A brake star on a motor shaft must slip when the motor is stopped too hard. A wave spring pushes the star along the shaft with about 235 N, and this part holds it back.

- Star: a flat ring 1.5 mm thick, 42.25 mm bore, 51 mm outside, apart from its arms. It rubs on this part when it slips, at 1.9 N m.
- Shaft: an end face 42 mm across, level with the star's outer face, with three M3 threads on a 36 mm circle, 6.75 mm deep. A 24 mm shoulder continues through the middle.
- A fixed cover and bearing begin 3 mm beyond the shaft's end face. Neither this part nor its screws may touch them.
- A brake pin 6 mm thick drops between the star's arms, 32 mm from the shaft's axis. Even when it is pulled in, its tip is only 0.5 mm from the star's outer face, so this part must stay inside it.
- Speed up to 3,000 rpm.
- 10 a year.

Only 3 mm is free, and part of that must stay as running clearance. A flat disc 2 mm thick leaves 1 mm, provided that the screws don't stand out. The three holes are therefore countersunk: an M3 head needs about 1.7 mm of depth at 90°, which 2 mm just holds.

The disc is 51 mm across, the same as the star's ring, so the whole rubbing face is backed, and its rim clears the brake pin by 3.5 mm. It overhangs the shaft's face by 4.5 mm. The spring's 235 N is about 78 N for each screw. But the star pushes outside the screw circle, so the disc levers on its inner edge, and a screw may bear up to about 150 N. That is still little for an M3.

C45 gives the star a hard-wearing steel face. The outline, the bore and the 3.4 mm holes are laser cut from sheet, and only the countersinks are machined. The bore is 24.25 mm, which clears the shoulder while the screws place the disc. That suits ten a year, with no tooling.

CAD program (FreeCAD, mm):

```python
"""Medium clutch plate."""

import math
import FreeCAD as App
import Part
from FreeCAD import Vector

CLEAR = {2.5: 2.9, 3: 3.4, 4: 4.5, 5: 5.5, 6: 6.6, 8: 9, 10: 11}
SINK = 2.24  # a countersunk head, in screw diameters

shoulder = 24  # of the motor shaft, beside its bearings
star = (68, 51, 42, 1.5, 36, 32)  # brake star: outside, hub, its seat on the shaft, thickness, screw circle of its clutch plate, radius of the pin

CLUTCH_T = 2


def polar(r, angle, z=0):
    return Vector(r * math.cos(math.radians(angle)), r * math.sin(math.radians(angle)), z)


def circle_of(diameter, count, z=0):
    """Places on a bolt circle."""
    return [polar(diameter / 2, k * 360 / count, z) for k in range(count)]


part = Part.makeCylinder(star[1] / 2, CLUTCH_T)
part = part.cut(Part.makeCylinder(shoulder / 2 + 0.125, CLUTCH_T))

sink_r = SINK * 3 / 2
for place in circle_of(star[4], 3):
    part = part.cut(Part.makeCylinder(CLEAR[3] / 2, CLUTCH_T, place))
    # a 90 degree countersink is as deep as its radius
    part = part.cut(Part.makeCone(0, sink_r, sink_r, place + Vector(0, 0, CLUTCH_T - sink_r)))

result = part
Part.show(result)
```
